Inside the tilting joint of a desk microphone, this piece stays fixed to the upright neck while a drum with a 15.1 mm bore turns about it through 92 degrees. Taking the crossing of the tilt axis x and the neck's axis z as origin, two nylon friction washers, 15 mm outside and 8.4 mm bore, press on it with 96 N at x = -5.4 and x = 8.1; the neck comes from below with a 7.5 mm shoulder at z = -6.2 and a steel spigot 6.5 mm long, 7.04 h7 across with two flats 5.54 mm apart, square to x, which must hold against a 50 N pull and 5.4 N·m of twist. A 2.4 mm cable leaves the spigot's hollow end and must run freely into the barrel, anywhere from straight up to just below level toward -y, and 20,000 are needed a year.

The piece rubs on nylon and in a metal bore, and must grip a press fit, so it is brass C360, turned from bar. It is 15 mm across and 13.5 mm long, which fills the space between the washers; its edges are chamfered 0.3 mm.

A broached double-D hole takes the spigot. At 7 H7 the fit is 0.01 to 0.04 mm tight, and the flats set the neck's angle and carry the twist. Their edges see about 290 MPa at 5.4 N·m, near the yield of hard brass, so this needs a test.

The neck's shoulder can't seat on a round surface. An 8 mm spot face at z = -6.2 gives it a flat.

For the cable, a 6 mm slot is milled down to z = -0.3, open at the top and toward -y. It leaves 5.9 mm of hole round the spigot, and the cable can follow the barrel through the whole tilt.

The model, in CadQuery:

```python
"""Hub."""

import cadquery as cq

SPIGOT_D = 7
SPIGOT_FLATS = 5.5
DRUM_W = 23
COVER_T = 2.3
HUB_D = 15
DRUM_FLOOR = 9.1
HUB_SEAT, HUB_SEAT_D, HUB_SLOT, HUB_SLOT_END, HUB_SLOT_FLOOR = -6.2, 8, 6, 1.5, -0.3
NYLON_T, SPRING_H = 1, 2.8
COVER_SEAT = COVER_T - DRUM_W / 2
HUB_LEFT, HUB_RIGHT = COVER_SEAT + SPRING_H + NYLON_T, DRUM_FLOOR - NYLON_T


def double_d():
    """The hub's hole: its flats, square to x, set the neck's angle and carry the torque"""
    return cq.Sketch().circle(SPIGOT_D / 2).rect(SPIGOT_FLATS, 2 * SPIGOT_D, mode="i")


hub = (
    cq.Workplane("YZ")
    .workplane(offset=HUB_LEFT)
    .circle(HUB_D / 2)
    .extrude(HUB_RIGHT - HUB_LEFT)
    .faces("<X or >X")
    .edges()
    .chamfer(0.3)
)
hub = hub.cut(cq.Workplane("XY").placeSketch(double_d()).extrude(HUB_D, both=True))

# spot face for the neck's shoulder
seat = cq.Workplane("XY").workplane(offset=HUB_SEAT).circle(HUB_SEAT_D / 2).extrude(-2)
hub = hub.cut(seat)

# open to the lead at every tilt
slot = (
    cq.Workplane("XY", origin=(0, 0, HUB_SLOT_FLOOR))
    .center(0, -HUB_D / 2)
    .slot2D(HUB_D + 2 * HUB_SLOT_END + HUB_SLOT, HUB_SLOT, 90)
    .extrude(HUB_D)
)
hub = hub.cut(slot)

result = hub
```
